- Closes the compartment over a lock's control board and terminals. An installer takes it off to wire the lock and set its links.
- Datum, in mm: the axis of its single M3 countersunk screw, head 5.5 in diameter; x runs toward the magnet.
- It lies in a recess 38.6 wide and 2 deep, on side ledges that leave an opening of 36.3 between them, and on a block under the screw.
- The recess ends at a lip at x -5.0 and at the magnet's resin at x 53.65.
- A closed door leaf faces it, so neither cover nor screw may stand above the recess.
- Load: handling only. Dry rooms.
- 40,000 a year, two for each lock.

A flat plate does the job, because the recess holds it on all four sides and one screw keeps it in. It is 2 mm thick, to lie flush, and measures 58.05 x 38 mm. That leaves 0.3 mm at every edge, enough for a stamped part beside an extruded one, and 0.85 mm resting on each ledge.

The screw sits near one end, over the block, and the ledges carry the rest. Its countersink is 6.3 mm wide at the top and 1.45 mm deep, so the head is sunk and some straight hole remains below.

Forty thousand a year justify a progressive die, which pierces, countersinks and blanks 5052-H32 sheet. The corners have a 1 mm radius, to suit the blanking punch. Tumbling takes off the burrs before anodising.

CAD program (OpenSCAD, mm):

```openscad
// Cover.

$fn = 96;

LENGTH = 500;
GAP = 0.3;
FLANGE_W = 38;
COVER_T = 2;
COVER_R = 1;  // a blanking punch wants round corners
SINK_D = 6.3;
CLEAR_D = 3.4;
BLOCK_L = 12.5;
BLOCK_LIP = 2;
CENTRE_X = GAP / 2;
COVER_SCREW_IN = 7;
MAGNET_X = 149;
MAGNET_L = 2 * (LENGTH / 2 - BLOCK_L - GAP - MAGNET_X);
COVER_END = MAGNET_X - MAGNET_L / 2;
COVER_SCREW_X = CENTRE_X + COVER_SCREW_IN;

eps = 0.01;

// Its origin lies under the screw.
module cover_outline() {
    start = CENTRE_X + BLOCK_LIP;
    translate([(start + COVER_END) / 2 - COVER_SCREW_X, 0])
        offset(r = COVER_R)
            offset(delta = -COVER_R)
                square([COVER_END - start - 2 * GAP, FLANGE_W], center = true);
}

module screw_hole() {
    translate([0, 0, -eps])
        cylinder(h = COVER_T + 2 * eps, d = CLEAR_D);
    // 90 degree countersink
    translate([0, 0, COVER_T - SINK_D / 2])
        cylinder(h = SINK_D / 2 + eps, r1 = 0, r2 = SINK_D / 2 + eps);
}

module cover() {
    difference() {
        linear_extrude(COVER_T)
            cover_outline();
        screw_hole();
    }
}

cover();
```
